A roller chain slides along this part, which carries it over a 535 mm long stainless tray at up to 0.3 m/s. The chain's plates run 8.1 mm above the tray and are 10.6 mm wide overall, its pins 13.2 mm, and the flights on it have a 22 mm wide relief, centred on the chain, to pass over the part. On its centre line the tray has holes for M3 screws at 20, 267.5 and 515 mm from the tail end, the first round and the other two slotted to 8 mm lengthwise; the chain moves away from the tail end and weighs about 6.5 N/m with its flights. The laboratory is dusty and between 10 and 35 °C, and five are needed yearly.

Sliding steel at low load and no oil near the sample point to polyethylene. The strip is routed from HDPE sheet, 535 mm long, 14 mm wide and 8 mm thick. It fills the 8.1 mm under the chain to within 0.1 mm, covers the 13.2 mm pins and leaves 4 mm each side inside the flights' relief.

Three 3.4 mm holes are countersunk to 8 mm. An M3 head of about 6.7 mm then sits 0.6 mm below the face, out of the chain's way.

HDPE grows far more than the tray: over 495 mm and 15 K, about 1.2 mm. The round tray hole fixes the tail end and the slots let the rest slide 2.5 mm either way, provided that their two screws are left just snug, in locking nuts; tightened, they would clamp the strip to the tray. The chain pulls away from the fixed end, so the strip stays in tension and does not buckle.

The part in OpenSCAD (millimetres):

```openscad
// Wear strip. x = 0 is the conveyor's middle, so the tail end lies at x = -330; the underside, on the tray, is at z = 0.

$fn = 96;
eps = 0.01;

CLEAR_M3 = 3.4;
TRAY_X = [-330, 205];
STRIP_W = 14;
STRIP_T = 8;
STRIP_SCREWS_X = [-310, -62.5, 185];
STRIP_SINK_D = 8;
BLOCK_CORNER_R = 4;

function about(size) = [-size / 2, size / 2];

// A rectangle between two x and two y.
module span(x, y, radius = 0) {
    offset(r = radius)
        offset(delta = -radius)
            translate([x[0], y[0]])
                square([x[1] - x[0], y[1] - y[0]]);
}

// A through hole with a 90 degree countersink in the top face.
module countersunk_hole(d, sink_d, depth) {
    translate([0, 0, -eps])
        cylinder(h = depth + 2 * eps, d = d);
    translate([0, 0, depth - sink_d / 2])
        cylinder(h = sink_d / 2 + eps, r1 = 0, r2 = sink_d / 2 + eps);
}

module strip() {
    difference() {
        linear_extrude(STRIP_T)
            span(TRAY_X, about(STRIP_W), BLOCK_CORNER_R);
        for (x = STRIP_SCREWS_X)
            translate([x, 0, 0])
                countersunk_hole(CLEAR_M3, STRIP_SINK_D, STRIP_T);
    }
}

strip();
```
